Each fork of a pallet truck is a channel, open downward, bent from 6 mm plate with an inner radius of 8 mm, and its two side walls need strengthening from inside. Measured from the heel and the fork's top, a 20 mm pivot pin crosses at 647 mm, 52 mm down. The walls are 60 mm deep, grow to 70 mm round the pin, and start to taper toward the tip 1,125 mm from the heel. A roller arm 130 mm wide swings between walls that stand 148 mm apart. The pin loads each wall with 14.4 kN. Beyond the pin, an opening 110 mm wide is cut in the 160 mm top, and an overhanging cart bends the fork there with 0.6 kN m. There are four walls a truck, so 600 pieces a year.

Between arm and wall there are 9 mm, so an 8 mm bar fits and leaves 1 mm. It is laser-cut from S235 and welded flat against the wall.

At the pin, 14.4 kN on the 6 mm wall alone would press with 120 MPa. With the bar the pin bears on 14 mm, and the pressure falls to 51 MPa. That holds only if both layers carry. Cut at the full 20 mm, the holes would leave the reamer nothing with which to true up bar and wall, and where they didn't line up the wall could be left to carry the pin alone, at 120 MPa again. So the bar's hole is cut at 18 mm, which leaves 1 mm all round. The fork's designer is asked to cut the holes in the walls at 18 mm too, and to have walls and bars drilled out and reamed to 20 mm together once the bars are welded in.

The bar runs from the heel to the start of the taper, because the opening takes most of the fork's top away and leaves the walls to do the bending. There it roughly halves the stress, to about 34 MPa.

Its lower edge follows the wall, including the deeper part under the pin, where an edge 60 mm down would cut into the hole. The upper edge stops 2 mm below the channel's inner bend.

The model, in CadQuery:

```python
"""Fork stiffener. x runs toward the tip, with the heel at x = 25; z runs up, with the fork's top at z = 200."""

import cadquery as cq

HEEL_X = 25
FORK_H = 60
FORK_TOP = 200
FORK_T = 6
FORK_R = 8
TAPER_X = 1150
BELLY = 10
STIFFENER_T = 8
PIVOT_X = 672
PIVOT_Z = 148
PIVOT_PILOT = 18  # drilled out and reamed to 20 together with the fork's wall, after welding


def fork_underside(end):
    """The lower edge of a fork's wall, from the heel past the belly at the arm's pivot."""
    low = FORK_TOP - FORK_H
    return [(HEEL_X, low), (PIVOT_X - 70, low), (PIVOT_X - 35, low - BELLY), (PIVOT_X + 35, low - BELLY), (PIVOT_X + 70, low), (end, low)]


top = FORK_TOP - FORK_T - FORK_R - 2
bar = (
    cq.Workplane("XZ")
    .polyline([*fork_underside(TAPER_X), (TAPER_X, top), (HEEL_X, top)])
    .close()
    .moveTo(PIVOT_X, PIVOT_Z)
    .circle(PIVOT_PILOT / 2)
    .extrude(STIFFENER_T)
)

result = bar
```
